A spraying drone needs 200 tanks a year for 20 litres of crop chemicals, hung between four legs and carrying a 6.3 kg battery on top. From the point of its bottom midway between the legs, with y to the nose, leg clamps meet its flanks at x ±170, y ±41, 179 mm up, where the sides lean in at 15.5°; the battery's tray, 122 mm wide, stands at x ±40, y -112 and 36, 270 mm up, the strap's anchors at x ±116, y -95 and -37, 300 mm up, and the pump's hanger at the tail's foot at x ±32, 20 and 42 mm up, on a face 15.5° off upright. A 24 mm outlet is at that same point of the bottom and a 68 mm filler on top at y 178, each with a spun-on neck that needs a hole 5 mm wider than its bore; at 2 g the liquid presses with 0.06 bar and each clamp carries about 145 N.

A closed hull of this size at 200 a year suits rotational moulding, whose tool sees no pressure. HDPE resists the chemicals and lets threaded bosses be spun into the wall, so no screw hole leaks.

The process wants an even wall and round edges, here 3 mm and, on the outward edges, 12 mm. The hull is widest at a parting line 155 mm up and tapers both ways, so each half of the mould lifts off. The upper flanks follow the legs' 15.5°, which lets the clamps sit flat.

Below, the nose rises from 35 mm ahead of the outlet, and the sides slope in. The last liquid runs to a flat bottom, about 200 x 180 mm, with the outlet in it.

On top, a flat bed at 270 mm takes the tray. A shoulder on either side rises to 300 mm, clear of the battery, and puts the strap's anchors beside it. Where the shoulders meet the bed, sharp inward corners would come out thin and could crack under the battery. Both therefore have a 6 mm radius, 9 mm on the inside, which keeps the wall even and leaves the tray about 129 mm of flat bed. The radius runs past the battery at both ends. In the last 20 to 30 mm, where each corner turns down over the round edges of tail and nose, the model still has it sharp, and the mould maker must blend the radius out by hand. The filler is routed open and the other holes drilled in a jig, since the moulding comes out closed.

The model, in build123d:

```python
"""Tank."""

from functools import cache
from math import atan2, cos, degrees, radians, sin, tan
from build123d import *

ARM_Z = 695  # arm axes over the floor
HUB_GAP = 54  # between the hub's two plates; the legs start under the lower one
PLATE_T = 3
LEG_LEAN = 15.5
LEG_X = 116
LEG_Y = 65
LEG_TOP_Z = ARM_Z - HUB_GAP / 2 - PLATE_T
TANK_Z = 187
TANK_WALL, TANK_EDGE, TANK_DRAFT = 3, 12, 2
TANK_H, TANK_BED_Z, TANK_PARTING, TANK_BED_HALF = 300, 270, 155, 68
TANK_BANK = 16  # how far a shoulder's inner side leans back from the bed
TANK_COVE, TANK_COVE_Y = 6, (-150, 170)  # radius of the inward corners at the shoulders' feet, and where it starts and ends
TANK_OFF_LEG, TANK_CLAMP_DROP = 28, 303  # the flank runs parallel to the legs
TANK_BILGE = [(100, 0), (146, 48)]
TANK_TAIL_Y, TANK_CHIN = -168, [(-165, 72), (-145, 0)]
TANK_NOSE_Y, TANK_KEEL_Y = 250, 35
TANK_PLAN = [(122, TANK_TAIL_Y), (176, -98), (176, 70), (66, TANK_NOSE_Y)]
FILLER_Y = 178
FILLER_BORE = 68
OUTLET_BORE = 24
NECK_PILOT = 2.5
INSERT_D = 12
INSERT_FLANGE = 2
TANK_CLAMP_SCREW_Y = 24
TRAY_HOLES = [(x, y) for x in (40, -40) for y in (-112, 36)]
STRAP_Y = -66
ANCHOR_X = 116
ANCHOR_HOLES = (29, -29)
SHEET_T = 2
PUMP_DROP = 5
BRACKET_EAR_X = 32
BRACKET_HOLES = (27, 50)


def polar(r, angle):
    return r * cos(radians(angle)), r * sin(radians(angle))


def facet(a, b, bearing):
    """The plane through the section line a-b (out, up), facing outward on that bearing."""
    out, up = b[1] - a[1], a[0] - b[0]
    return Plane(origin=(*polar(a[0], bearing), a[1]), z_dir=(*polar(out, bearing), up))


def faceted(facets, edge, wall=0):
    """The body inside some planes with all edges rounded; with wall, the room inside that body."""
    with BuildPart() as body:
        Box(1200, 1200, 1200)
        for plane in facets:
            split(bisect_by=plane.offset(-edge), keep=Keep.BOTTOM)
        offset(amount=edge - wall, kind=Kind.ARC)
    return body.part


def flank(z):
    """A point of the tank's side, where it runs beside the legs."""
    return LEG_X + (LEG_TOP_Z - TANK_Z - z) * tan(radians(LEG_LEAN)) - TANK_OFF_LEG / cos(radians(LEG_LEAN)), z


@cache
def tank_body(wall=0):
    """A faceted hull, widest at the parting, with a shoulder on each side of the battery's bed."""
    level = lambda z, way: Plane(origin=(0, 0, z), z_dir=(0, 0, way))
    lean = tan(radians(TANK_DRAFT))
    def wall_on(a, b, side, slope):
        out = Vector(side * (b[1] - a[1]), a[0] - b[0]).normalized()
        return Plane(origin=(side * a[0], a[1], TANK_PARTING), z_dir=(out.X, out.Y, slope))
    corners = [(a, b, side) for a, b in (TANK_PLAN[:2], TANK_PLAN[2:]) for side in (1, -1)]
    chin = [(-y, z) for y, z in TANK_CHIN]
    upper = [*(facet(flank(TANK_PARTING), flank(TANK_H), b) for b in (0, 180)), *(wall_on(*corner, 0.15) for corner in corners),
             facet((-TANK_TAIL_Y, TANK_PARTING), (-TANK_TAIL_Y - 100 * lean, TANK_PARTING + 100), 270),
             facet((TANK_NOSE_Y, TANK_PARTING), (TANK_NOSE_Y - 100 * lean, TANK_PARTING + 100), 90)]
    lower = [level(0, -1), *(facet(p, q, b) for p, q in (TANK_BILGE, (TANK_BILGE[1], flank(TANK_PARTING))) for b in (0, 180)),
             *(wall_on(*corner, -0.12) for corner in corners), facet(chin[1], chin[0], 270), facet(chin[0], (-TANK_TAIL_Y, TANK_PARTING), 270),
             facet((TANK_KEEL_Y, 0), (TANK_NOSE_Y, TANK_PARTING - TANK_EDGE / 2), 90)]
    with BuildPart() as body:
        add(faceted([*upper, *lower, level(TANK_BED_Z, 1)], TANK_EDGE, wall))
        for bearing in (0, 180):
            bank = facet((-TANK_BED_HALF, TANK_BED_Z), (-TANK_BED_HALF - TANK_BANK, TANK_H), bearing)
            add(faceted([*upper, bank, level(TANK_H, 1), level(TANK_BED_Z - 3 * TANK_EDGE, -1)], TANK_EDGE, wall))
        turn, r, (tail, nose) = degrees(atan2(TANK_H - TANK_BED_Z, TANK_BANK)), TANK_COVE + wall, TANK_COVE_Y
        with BuildSketch(Plane.XZ.offset(wall - nose)):  # fills the inward corners; both skins curve round one axis, so the wall stays even
            for side, start in ((1, -90), (-1, -90 - turn)):
                with Locations((side * (TANK_BED_HALF - TANK_COVE * tan(radians(turn / 2))), TANK_BED_Z + TANK_COVE)):
                    Polygon((0, 0), polar(2 * r, start), polar(2 * r, start + turn), align=None)
                    Circle(r, mode=Mode.SUBTRACT)
        extrude(amount=nose - tail - 2 * wall)
    return body.part


CHIN_ANGLE = degrees(atan2(TANK_CHIN[0][1] - TANK_CHIN[1][1], TANK_CHIN[1][0] - TANK_CHIN[0][0]))
BRACKET_Z = -PUMP_DROP - SHEET_T  # the underside of the pump's hanger, a bracket of bent sheet
EAR_OFF = INSERT_FLANGE + SHEET_T
BRACKET_KNEE_Y = TANK_CHIN[1][0] - EAR_OFF / sin(radians(CHIN_ANGLE)) - BRACKET_Z / tan(radians(CHIN_ANGLE))
EARS = Pos(0, BRACKET_KNEE_Y, BRACKET_Z) * Rot(180 - CHIN_ANGLE, 0, 0)  # on the outer face of the hanger's two ears, which are screwed to the tail's foot; y up the ear, z out


def insert_places():
    """On the tank's skin, z pointing out: for the leg clamps, the tray, the strap anchors and the pump's bracket."""
    beside_leg = lambda turn, y: Pos(0, 0, -TANK_Z) * Rot(0, 0, turn) * Pos(LEG_X, y, LEG_TOP_Z) * Rot(0, -LEG_LEAN, 0) * Pos(-TANK_OFF_LEG, 0,
                                                                                                                              -TANK_CLAMP_DROP) * Rot(0, 90, 0)
    return [*(beside_leg(turn, end * (LEG_Y - TANK_CLAMP_SCREW_Y)) for turn in (0, 180) for end in (1, -1)),
            *(Pos(x, y, TANK_BED_Z) for x, y in TRAY_HOLES), *(Pos(side * ANCHOR_X, STRAP_Y + y, TANK_H) for side in (1, -1) for y in ANCHOR_HOLES),
            *(EARS * Pos(side * BRACKET_EAR_X, y, -EAR_OFF) for side in (1, -1) for y in BRACKET_HOLES)]


with BuildPart() as tank:
    add(tank_body())
    add(tank_body(TANK_WALL), mode=Mode.SUBTRACT)
    with Locations((0, FILLER_Y, TANK_BED_Z)):
        Hole(FILLER_BORE / 2 + NECK_PILOT, 2 * TANK_WALL)
    Hole(OUTLET_BORE / 2 + NECK_PILOT, 2 * TANK_WALL)
    with Locations(*insert_places()):
        Hole(INSERT_D / 2, 2 * TANK_WALL)

result = tank.part
```
